A picking head rides on a carriage along the front of a beam, and a toothed belt above the beam pulls it. This piece ties carriage to belt, and also takes the blow at each end of travel.

Datum: the plane through the two upright rods on which the picking head plunges (x = 0, x running outboard) and the back of the carriage's upright plate (y = 0, y running toward the beam).
- The plate is 12.7 mm thick aluminium and gives backing from x = -90 to 189.
- The belt, 20 mm wide, runs along x at y = 66.8. A clamp plate with four M4 screws on a 28 mm square holds it at x = 160, on this piece's top.
- The beam's top is 15.2 mm below the belt's underside.
- Shock absorbers meet the piece at y = 41, with about 2.2 kN. Their holders stand on the beam from y = 30 back, and the rest of the carriage must pass in front of them.
- Belt pull: 250 N, 750 N at peak.
- 20 a year.

The piece has to reach back over the beam to the belt, yet pass in front of the stops' holders. That makes it an L: a strip along the carriage plate, and a tongue at the belt clamp.

The strip is 27 mm deep, so it clears the holders by 3 mm. The tongue is 50 mm wide, from x = 135 to 185, and its flat sides are what the absorbers strike. At its root 2.2 kN with a 14 mm lever gives 31 N m, only 8 MPa on a section 50 mm deep. The weld matters more, so the strip runs 275 mm along the plate and tapers at its far end.

I laser-cut it from 9.53 mm 6061 plate, which welds to the carriage. That leaves 5.7 mm over the beam and enough depth for M4 threads, so the clamp needs no nuts underneath. Corners are rounded to 3 mm.

The model, in CadQuery:

```python
"""Belt arm. x runs outboard from the picking head's plunge rods, y back from the carriage plate; z = 0 is the middle of the thickness."""

import cadquery as cq

T5 = 4.76
T10 = 9.53
TUBE = 60
BELT_LINE = 28  # from the face of the belt drive's gearbox to the belt's middle
AXLE_LINE = BELT_LINE - T5
CLAMP_SCREWS = [(a, b) for a in (-14, 14) for b in (-14, 14)]
HEAD_BEAM_Y = -100
BEAM_FACE = HEAD_BEAM_Y - TUBE / 2
BEAM_BACK = HEAD_BEAM_Y + TUBE / 2
GUIDE_20 = (20, 17.5, 44, 77.5, 30, 32, 36, 5, 6)
CROSS_BELT_Y = BEAM_BACK - AXLE_LINE
CLAMP_U, TONGUE_W = 160, 50
CARRIAGE_BACK = BEAM_FACE - GUIDE_20[4]

line, left, right = CROSS_BELT_Y - CARRIAGE_BACK, CLAMP_U - TONGUE_W / 2, CLAMP_U + TONGUE_W / 2
arm = (
    cq.Workplane("XY")
    .polyline([(-90, 0), (right, 0), (right, line + 20), (left, line + 20), (left, 27), (-20, 27), (-90, 8)])
    .close()
    .extrude(T10 / 2, both=True)
    .edges("|Z")
    .fillet(3)
    .faces(">Z")
    .workplane(origin=(0, 0, 0))
    .pushPoints([(CLAMP_U + u, line + y) for u, y in CLAMP_SCREWS])
    .hole(4)
)

result = arm
```
